The touch screen of a laboratory freezer looks out through a window in a painted, sloping steel panel. A facing is wanted round the window, to hide the screen's fixings and give a surface that wipes clean.

With the window's centre as datum:

- Window in the steel: 155 x 87 mm, corner radius 2 mm. The whole of it must stay open to touch.
- Four fixing studs show in the panel's face, flush with it, at 92 mm to each side and 50 mm up and down.
- The panel is flat for 76 mm above the centre, 96 mm below it and about 245 mm to each side.
- Gloved fingers, detergent and 70% ethanol, at room temperature.
- 400 a year.

This is a facing without load, so a thin film bonded to the steel does the job. PET stands repeated wiping with ethanol. At 0.5 mm it is stiff enough to lie flat over the flush studs, yet makes hardly any step for dirt. It is laser cut, which needs no tool.

The outside is 250 x 128 mm. That carries the film 33 mm past the studs at the sides and 14 mm past them at top and bottom, so there is bonded film all round each one. The upper edge is 64 mm from the centre and stops 12 mm short of the panel's crease; film bent over the crease would try to lift.

The opening repeats the steel window, 155 x 87 mm with 2 mm corners, so no film overhangs the touch surface. The outer corners have a 3 mm radius, since sharp ones peel first.

The model, in OpenSCAD:

```openscad
// Overlay.

$fn = 96;

SCREEN_L = 155;
SCREEN_W = 87;
OVERLAY_L = 250;
OVERLAY_W = 128;
OVERLAY_T = 0.5;
OVERLAY_R = 3;
SCREEN_R = 2;

module rounded_rectangle(w, h, r) {
    offset(r = r)
        square([w - 2 * r, h - 2 * r], center = true);
}

linear_extrude(height = OVERLAY_T)
    difference() {
        rounded_rectangle(OVERLAY_L, OVERLAY_W, OVERLAY_R);
        rounded_rectangle(SCREEN_L, SCREEN_W, SCREEN_R);
    }
```
